Floor, front wall and rear face of a router machine's slide-out electronics drawer. 60 a year. Datum: its centre line, front wall, underside (x, back, height).

1. Floor: supply (−42, 454), M4 50 × 150; drivers (±62, 99), (−62, 221), M4 112 apart; controller (60, 227), M4 122; relay (50, 519), M3 59.6; board (61, 399), M3 68 × 112; earth M4 (87, 509).
2. Front wall, height 29: plugs 54 × 12 at x −25, 58; M3 68 apart.
3. Rear face, 600.5 back, height 26: inlet 27.5 × 32 at x 73, M3 40 apart; network bore 24 at 32, M3 at (9.5, 12) and opposite; fan bore 37.4 at −42, M3 32 square; handle M4 at 0. M4 (±90, 59) hold it to the machine.
4. Hood 207 inside: M3 at 24, 314, 576 back, height 9.5.
5. Carries 2 kg and mains; earthed; fan air leaves downward.

Two kilograms of units need a flat floor and many accurate holes, which a laser-cut sheet gives. I use 1.5 mm aluminium 5052 and leave it bare, so that screwed-on metal parts conduct to the earth stud.

Four folds make the rest. The front wall is 48 mm high and takes the two plugs. The rear face is 66 mm high, tall enough for the fixing screws above the fan, inlet and network socket. Two 16 mm side lips stiffen the floor and take the hood's screws. The floor is 207 mm wide, to fit inside the hood.

The sheet is too thin for good threads, so clinch nuts and pressed standoffs hold most units. The supply has its own threads and is screwed from below through plain holes.

Fifteen slots, 24 × 3 mm, lie in the floor close to the front wall. The fan is at the opposite end, so its air crosses the drawer's length before it leaves downward.

CAD program (FreeCAD, mm):

```python
"""Electrical tray. The drawer's floor, front wall and face. Filtered air comes in through the face and leaves downward

The centre line lies at x = 140, the front wall's outer face at y = 86 and the underside at z = 0.
The heights in DOCK_Z, PORT_Z, LID_SCREWS and FACE_SCREWS count from 13 below the underside (TRAY_Z)."""

import math

import FreeCAD as App
import Part
from FreeCAD import Vector

LIGHT = 1.5  # sheet thickness
CLEAR = {3: 3.4, 4: 4.5, 5: 5.5, 6: 6.6, 8: 9}
CLINCH = {3: (4.2, 6.3, 1.5), 4: (5.4, 7.9, 2), 6: (8.7, 11, 4)}  # self-clinching nuts: hole, body, height
LENGTH = 685
RELIEF_PAST = 1.5
FOOT_H = 10
PAN_TOP = FOOT_H
DRAWER_X = 140
DRAWER_W = 210
DRAWER_PLAY = 2.5
TRAY_W, TRAY_Y, TRAY_Z = DRAWER_W - 2 * LIGHT, (86, LENGTH + LIGHT), PAN_TOP + 3
TRAY_LIP = 16
TRAY_FRONT = 48
TRAY_FACE = 66
TRAY_VENT, TRAY_VENTS = (24, 3), [(DRAWER_X + 12 * k, 108) for k in range(-7, 8)]
LID_SCREWS = [(y, TRAY_Z + 9.5) for y in (110, 400, 662)]
FACE_SCREWS = [(DRAWER_X + 90 * s, 72) for s in (-1, 1)]
SUPPLY_AT = (98, 540)
SUPPLY_HOLES = (50, 150)
DRIVER_AT = {"Y": (78, 185), "X": (78, 307), "Z": (202, 185)}
DRIVER_HOLES = 112
CONTROLLER_AT = (200, 313)
CONTROLLER_HOLES = 122
RELAY_AT = (190, 605)
RELAY_HOLES = 59.6
BOARD_AT = (201, 485)
BOARD_HOLES = (68, 112)
STANDOFF_D = 4.2
DOCK = (54, 12)
DOCK_PITCH = 68
DOCK_X = {"24 V": 115, "mains": 198}
DOCK_Z = 42
PORT_Z, INLET_X, NETWORK_X, FAN_X = 39, 213, 172, 98  # in the drawer's face
FAN_PITCH = 32
FAN_BORE = 37.4
TRAY_EARTH = (227, 595)
INLET_CUT, INLET_PITCH = (27.5, 32), 40  # IEC 60320 C14 with a fuse
NETWORK_CUT = 24
NETWORK_HOLES = [(-9.5, 12), (9.5, -12)]
RIGHT, REAR, UP = Vector(1, 0, 0), Vector(0, 1, 0), Vector(0, 0, 1)


def grid(pitch, centre=(0, 0)):
    """The corners of a rectangle."""
    return [(centre[0] + a * pitch[0] / 2, centre[1] + b * pitch[1] / 2) for a in (-1, 1) for b in (-1, 1)]


def pair(centre, pitch, angle=0):
    """Two points about a centre, on a line at that angle."""
    x, y = pitch / 2 * math.cos(math.radians(angle)), pitch / 2 * math.sin(math.radians(angle))
    return [(centre[0] + s * x, centre[1] + s * y) for s in (-1, 1)]


def band(height, t, at):
    """Section of a folded sheet with an inside radius of one thickness; at(x, z) gives its points."""
    bend, end = 2 * t, 2 * t + 0.5
    outer, inner = bend - 2 * t * math.sqrt(0.5), bend - t * math.sqrt(0.5)
    parts = [
        Part.LineSegment(at(0, height), at(0, bend)),
        Part.Arc(at(0, bend), at(outer, outer), at(bend, 0)),
        Part.LineSegment(at(bend, 0), at(end, 0)),
        Part.LineSegment(at(end, 0), at(end, t)),
        Part.LineSegment(at(end, t), at(bend, t)),
        Part.Arc(at(bend, t), at(inner, inner), at(t, bend)),
        Part.LineSegment(at(t, bend), at(t, height)),
        Part.LineSegment(at(t, height), at(0, height)),
    ]
    return Part.Face(Part.Wire([p.toShape() for p in parts]))


def flange(start, end, height, t, corner=2):
    """A flange folded up from a web that lies left of start to end; that line is its outer face."""
    a, b = Vector(*start), Vector(*end)
    along = (b - a).normalize()
    inward = UP.cross(along)
    section = band(height, t, lambda x, z: a + inward * x + UP * z)
    folded = section.extrude(b - a)
    corners = [e for e in folded.Edges if abs(e.CenterOfMass.z - height) < 0.01 and abs(e.Length - t) < 0.01]
    return folded.makeFillet(corner, corners)


def floor_holes(points, d):
    """Cutters for round holes in the floor."""
    return [Part.makeCylinder(d / 2, 3 * LIGHT, Vector(x, y, -LIGHT)) for x, y in points]


def floor_slot(centre, length, width):
    """Cutter for a slot along y in the floor."""
    x, y = centre
    r, s = width / 2, (length - width) / 2
    a, b = Vector(x + r, y + s, -LIGHT), Vector(x - r, y + s, -LIGHT)
    c, d = Vector(x - r, y - s, -LIGHT), Vector(x + r, y - s, -LIGHT)
    parts = [
        Part.Arc(a, Vector(x, y + s + r, -LIGHT), b),
        Part.LineSegment(b, c),
        Part.Arc(c, Vector(x, y - s - r, -LIGHT), d),
        Part.LineSegment(d, a),
    ]
    return Part.Face(Part.Wire([p.toShape() for p in parts])).extrude(UP * 3 * LIGHT)


def wall_holes(points, d, y):
    """Cutters for round holes in the wall that starts at y."""
    return [Part.makeCylinder(d / 2, 3 * LIGHT, Vector(x, y - LIGHT, z - TRAY_Z), REAR) for x, z in points]


def wall_window(centre, width, height, radius, y):
    """Cutter for a rounded rectangle in the wall that starts at y."""
    corner = Vector(centre[0] - width / 2, y - LIGHT, centre[1] - TRAY_Z - height / 2)
    box = Part.makeBox(width, 3 * LIGHT, height, corner)
    return box.makeFillet(radius, [e for e in box.Edges if e.BoundBox.YLength > LIGHT])


DOCKS = [(x, DOCK_Z) for x in DOCK_X.values()]
DOCK_SCREWS = [p for dock in DOCKS for p in pair(dock, DOCK_PITCH)]
UNIT_SCREWS = [*[p for at in DRIVER_AT.values() for p in pair(at, DRIVER_HOLES, 90)], *pair(CONTROLLER_AT, CONTROLLER_HOLES, 90)]
SUPPLY_SCREWS, BOARD_SCREWS, RELAY_SCREWS = grid(SUPPLY_HOLES, SUPPLY_AT), grid(BOARD_HOLES, BOARD_AT), pair(RELAY_AT, RELAY_HOLES, 90)
INLET_SCREWS, FAN_SCREWS = pair((INLET_X, PORT_Z), INLET_PITCH), grid((FAN_PITCH, FAN_PITCH), (FAN_X, PORT_Z))
NETWORK_SCREWS = [(NETWORK_X - x, PORT_Z + z) for x, z in NETWORK_HOLES]

(front, rear), bend = TRAY_Y, 2 * LIGHT
side, inset, face = TRAY_W / 2, bend + 1 + LIGHT, DRAWER_W / 2 + DRAWER_PLAY - 0.5
left, right, relief = DRAWER_X - side, DRAWER_X + side, side - bend - RELIEF_PAST
corner = [(relief, bend + 1), (relief, inset), (side - bend, inset)]
half = [(x, front + y) for x, y in [(side - 0.5, bend), (side - 0.5, bend + 1), *corner]]
half += [(x, rear - y) for x, y in [*corner[::-1], (face, bend + 1), (face, bend)]]

outline = [Vector(DRAWER_X + x, y, 0) for x, y in half] + [Vector(DRAWER_X - x, y, 0) for x, y in half[::-1]]
tray = Part.Face(Part.makePolygon(outline + outline[:1])).extrude(UP * LIGHT)
tray = tray.multiFuse([
    flange((left + 0.5, front), (right - 0.5, front), TRAY_FRONT, LIGHT),
    flange((DRAWER_X + face, rear), (DRAWER_X - face, rear), TRAY_FACE, LIGHT),
    flange((right, front + inset), (right, rear - inset), TRAY_LIP, LIGHT),
    flange((left, rear - inset), (left, front + inset), TRAY_LIP, LIGHT),
]).removeSplitter()

cutters = []
for points, d in ((UNIT_SCREWS, CLINCH[4][0]), (RELAY_SCREWS, CLINCH[3][0]), (BOARD_SCREWS, STANDOFF_D), (SUPPLY_SCREWS + [TRAY_EARTH], CLEAR[4])):
    cutters += floor_holes(points, d)
cutters += [floor_slot(p, *TRAY_VENT) for p in TRAY_VENTS]
cutters += [Part.makeCylinder(CLINCH[3][0] / 2, 2 * TRAY_W, Vector(DRAWER_X - TRAY_W, y, z - TRAY_Z), RIGHT) for y, z in LID_SCREWS]

cutters += [wall_window(dock, DOCK[0] + 0.6, DOCK[1] + 0.6, 1, front) for dock in DOCKS]
cutters += wall_holes(DOCK_SCREWS, CLINCH[3][0], front)

cutters.append(wall_window((INLET_X, PORT_Z), *INLET_CUT, 2, rear - LIGHT))
for points, d in ((INLET_SCREWS, CLINCH[3][0]), ([(NETWORK_X, PORT_Z)], NETWORK_CUT), ([(FAN_X, PORT_Z)], FAN_BORE),
                  (NETWORK_SCREWS + FAN_SCREWS, CLEAR[3]), (FACE_SCREWS + [(DRAWER_X, PORT_Z)], CLEAR[4])):
    cutters += wall_holes(points, d, rear - LIGHT)

result = tray.cut(cutters)
Part.show(result)
```
